- Job: the foot of one side frame of a rolling stand for a car's hardtop. It carries half the top and rests on two castors.
- Datum: the front castor stem. The rear stem is 450 mm behind it. Both are M10 and pass up through the rail.
- On top, measured back from the datum: a post at 20 to 38 mm, a brace foot at 212 to 237 mm, an upright at 412 to 430 mm. All are 35 mm wide and are welded on.
- At each stem a bar end 24 mm wide is clamped above and another below, with about 15 kN.
- The stem leaves at most 22 mm for the rail's height.
- Ends are closed by stock plugs that reach 11 mm in.
- Load: 490 N anywhere between the stems, at rest.
- Damp garage. 6,000 a year.

The rail is a beam on two stems: 490 N x 450 / 4 = 55 Nm at mid-span. A stock tube of 35 x 18 x 1.5 mm has a section modulus of about 850 mm³, so it sees 65 MPa. I choose S355, which welds well and yields at 355 MPa. The 35 mm side lies flat, to match the feet welded on it, and the 18 mm height fits the stem.

It is sawn to 494 mm and drilled in a jig. Each stem gets an 11 mm hole, with play for weld scatter. A thin tube would collapse under 15 kN, so the lower wall is opened to 16.25 mm to let in a bush round the stem, and the edge is chamfered 1 mm for its weld.

The rail runs 22 mm past each stem. A plug 11 mm deep then stays about 2 mm clear of the chamfer.

The model, in CadQuery:

```python
"""Rail, along z from its rear end: the rear stem is at z = 22, the front stem at z = 472. Its underside faces -y."""

import cadquery as cq

TUBE_W, TUBE_H, TUBE_R = 35, 18, 2.5
TUBE_WALL = 1.5
WHEELBASE = 450  # front stem to rear stem
OVERHANG = 22  # rail beyond each stem
BOLT_HOLE = 11
BUSH_HOLE = 16.25
WELD_CHAMFER = 1  # takes the bush's weld
RAIL_L = WHEELBASE + 2 * OVERHANG


def frame_tube(length):
    """Stock tube along z from 0, its wide side along x."""
    bore = (
        cq.Workplane("XY")
        .rect(TUBE_W - 2 * TUBE_WALL, TUBE_H - 2 * TUBE_WALL)
        .extrude(length)
        .edges("|Z")
        .fillet(TUBE_R - TUBE_WALL)
    )
    return cq.Workplane("XY").rect(TUBE_W, TUBE_H).extrude(length).edges("|Z").fillet(TUBE_R).cut(bore)


stems = [(0, OVERHANG), (0, OVERHANG + WHEELBASE)]
stock = frame_tube(RAIL_L)
rail = (
    stock.copyWorkplane(cq.Workplane("XZ", origin=(0, -TUBE_H / 2, 0)))
    .pushPoints(stems)
    .hole(BOLT_HOLE)
    .pushPoints(stems)
    .cskHole(BUSH_HOLE, BUSH_HOLE + 2 * WELD_CHAMFER, 90, depth=TUBE_H / 2)
)

result = rail
```
